We need the hinge pin for a tool box lid, one at each end of the lid. It passes through an ear in the lid's side plate, 0.8 mm steel with an eye of about 6.2 mm after painting, and fixes permanently in the tray's end panel, 0.8 mm steel with a finished hole of about 4.16 mm.

The lid weighs about half a kilogram, gets dropped shut and must keep turning freely. A handle leg passes with its edge 9 mm from the hinge axis, so the outer end has to stay within that. Both sides of the panel can be reached when the joint is made. The pin stays in view and gets touched by damp hands. Four go into each box, 200,000 a year.

One piece can be both pin and fastener: a rivet with a shoulder. The lid turns on the 6 mm shoulder while the 4 mm shank is set hard through the panel, so the setting force never pinches the ear.

The shoulder is 1.6 mm long, for a 0.8 mm ear with 0.4 mm on either side. About 0.65 mm of play is left after painting, which keeps the ear free.

The domed head is 8.5 mm across and 1.8 mm high. It overlaps the 6.2 mm eye all round, has no edge to catch a hand and stays nearly 5 mm clear of the handle leg. The shank's end is hollow, with a 2.8 mm bore, so it rolls over into a 6.4 mm clinch with little force and doesn't buckle the thin panel.

It is cold headed from C10C wire, which is soft enough to upset and clinch, and nickel plated because it stays in view.

The model, in OpenSCAD:

```openscad
// Lid rivet.

$fn = 96;

END_T = 0.8;
RIVET_D = 4;
SHOULDER_D = 6;
DOME = [8.5, 1.8, 6.4, 0.7];  // semi-tubular rivet: diameter and height of its head, and of its clinch
CLINCH_BORE = 2.8;
CLINCH_FILLET = 0.5;
LID_T = 0.8;
LID_PLAY = 0.4;
LID_SHOULDER = LID_T + 2 * LID_PLAY;

ARC_STEPS = 24;
eps = 0.01;

// Points of an arc about c, from angle a0 to a1.
function arc(c, r, a0, a1) = [
    for (i = [0 : ARC_STEPS])
        let (a = a0 + (a1 - a0) * i / ARC_STEPS)
        c + r * [cos(a), sin(a)]
];

// A rivet as set: its head is on z = 0.
module make_rivet(length, head_d, head_h, clinch_d, clinch_h) {
    grip = length + END_T;
    dome_r = (pow(head_d / 2, 2) + pow(head_h, 2)) / (2 * head_h);
    dome_a = acos(head_d / 2 / dome_r);

    difference() {
        rotate_extrude()
            polygon(concat(
                [[0, -grip - clinch_h]],
                arc([clinch_d / 2 - CLINCH_FILLET, -grip - clinch_h + CLINCH_FILLET],
                    CLINCH_FILLET, -90, 0),
                [
                    [clinch_d / 2, -grip],
                    [RIVET_D / 2, -grip],
                    [RIVET_D / 2, -length],
                    [SHOULDER_D / 2, -length],
                    [SHOULDER_D / 2, 0],
                    [head_d / 2, 0],
                ],
                [for (i = [1 : ARC_STEPS - 1])
                    let (a = dome_a + (90 - dome_a) * i / ARC_STEPS)
                    [dome_r * cos(a), head_h - dome_r + dome_r * sin(a)]],
                [[0, head_h]]
            ));

        translate([0, 0, -grip - clinch_h - eps])
            cylinder(d = CLINCH_BORE, h = clinch_h + eps);
    }
}

make_rivet(LID_SHOULDER, DOME[0], DOME[1], DOME[2], DOME[3]);
```
